A 600 kg grinder rolls in on four castors and is then lifted on four screw feet. Two sills, at the front and back of its welded frame, carry the posts over both. Design the sill; 80 are needed a year.

Measure from the middle of its length and from its underside. Posts stand at ±395 mm, with their lower ends at 50 mm. Base rails butt against its inner side at the same places, and each post straddles that joint: its axis lies 27 mm inward of the sill's, so that 23 mm of its 50 mm width rest on the sill. Tapped plates lie under its ends and take the M16 feet at ±385 mm, on the sill's centre line, and the castors at ±268 mm. The side panels' inner faces are at ±428 mm, but the stubs of their folded edges reach in to ±421 mm, beside the sill's ends.

With the machine levelled, each foot's stem stands 9 mm above the sill's underside. It must be able to rise at least 33 mm more: the castors touch down after 23 mm, and the feet should then hang clear.

Allow 2950 N at one post, as an uneven floor can leave the weight on two castors. Water may drip here.

A hollow section lets the feet's stems disappear into the sill. I use 50 x 50 x 5 square tube in S235, sawn to 840 mm so that its ends come flush with the posts, and powder-coated with the frame.

Each stem enters through an 18 mm hole in the lower wall only. That leaves 1 mm round an M16 stem, so the tube cannot bind on a thread that runs in the plate below. From 9 mm the stem can rise 36 mm before it meets the upper wall at 45 mm. The castors take over after 23 mm, which leaves the feet 13 mm off the floor.

Rolling is the hardest case, because the castors stand 127 mm inboard of the posts. With a section modulus of about 11,600 mm³, 2950 x 127 / 11,600 = 32 MPa, far below the 235 MPa yield.

The ends stay open, so the tube needs no vent for welding.

CAD program (build123d, mm):

```python
"""Sill, drawn along z from the middle of its length; y points up, and the underside lies at y = -25."""

from build123d import *

UP = (0, 0, 1)
DOWN = (0, 0, -1)
RIGHT = (1, 0, 0)
BACK = (0, 1, 0)
SIDES = (-1, 1)
CUT = Mode.SUBTRACT
TUBE, TUBE_WALL, TUBE_R = 50, 5, 7.5
POST_X = 395
FOOT_X = 385


def span(size, middle=0):
    return middle - size / 2, middle + size / 2


def at(point, way=UP):
    """A place whose z axis points along way."""
    return Plane(point, x_dir=UP if way[0] and way[1] else BACK if way[0] else RIGHT, z_dir=way).location


def block(x, y, z, mode=Mode.ADD, r=0, along=Axis.Z):
    """A box between three spans, with the edges along one axis rounded."""
    box = Solid.make_box(*(abs(b - a) for a, b in (x, y, z)), Plane((min(x), min(y), min(z))))
    add(box.fillet(r, box.edges().filter_by(along)) if r else box, mode=mode)


def rods(d, length, points, way=UP, mode=Mode.ADD):
    with Locations(*[at(p, way) for p in points]):
        Cylinder(d / 2, length, align=(Align.CENTER, Align.CENTER, Align.MIN), mode=mode)


def drill(d, depth, points, way=DOWN):
    rods(d, depth, points, way, CUT)


def square_tube(length):
    block(span(TUBE), span(TUBE), span(length), r=TUBE_R)
    block(span(TUBE - 2 * TUBE_WALL), span(TUBE - 2 * TUBE_WALL), span(length), CUT, r=TUBE_R - TUBE_WALL)


with BuildPart() as sill:
    square_tube(2 * POST_X + TUBE)
    drill(18, TUBE_WALL, [(0, -TUBE / 2, s * FOOT_X) for s in SIDES], BACK)

result = sill.part
```
